Each end of a permanent magnet rotor needs a ring that stops the magnets' ends and gives metal to drill away for balancing. Each rotor takes two, so 40,000 are needed a year.
- Shaft seat: steel, 22.06 mm diameter.
- Magnets: ten round the rotor, alternating in polarity, 47.5 mm over their outside. A glass-fibre band is wound over magnets and rings at that diameter.
- The core's end sheet has four pegs, 1.2 mm across and 0.2 mm high, on a 31 mm circle at 36, 144, 216 and 324 degrees. The ring must lie flat on that sheet.
- Speed up to 4000 rpm; rotor up to 80 K above room temperature.
- The ring must not lead the magnets' field from pole to pole.

Steel would short the field between neighbouring poles, so the ring is brass. It is flat, so it is blanked from 2 mm sheet in one stroke, and only its bore is reamed.

The bore is 22.00 mm, 0.06 mm smaller than the shaft. Heating by 180 K opens it by 22 × 0.00002 × 180 = 0.08 mm, and it drops on. In service brass outgrows steel by about 0.014 mm over 80 K, so some 0.046 mm of grip remains.

The outside is 47.5 mm, flush with the magnets, so the band runs straight across. Four 2.5 mm holes clear the core's pegs and let the ring lie flat. The rest of the face is left plain for balance drillings.

CAD program (CadQuery, mm):

```python
"""Balance ring."""

from math import cos, radians, sin
import cadquery as cq

CORE_SEAT = 22
CORE_D = 41.5
MAGNET_T = 3
CORE_HOLE_CIRCLE = 31
ROTOR_D = CORE_D + 2 * MAGNET_T
BALANCE_T = 2
CORE_LOCK_ANGLES, BALANCE_HOLE = (36, 144, 216, 324), 2.5       # the balance rings' holes take the last sheet's interlocks


def polar(r, angle):
    return r * cos(radians(angle)), r * sin(radians(angle))


CORE_LOCKS = [polar(CORE_HOLE_CIRCLE / 2, a) for a in CORE_LOCK_ANGLES]

result = (
    cq.Workplane("XY")
    .circle(ROTOR_D / 2)
    .circle(CORE_SEAT / 2)
    .pushPoints(CORE_LOCKS)
    .circle(BALANCE_HOLE / 2)
    .extrude(BALANCE_T)
)
```
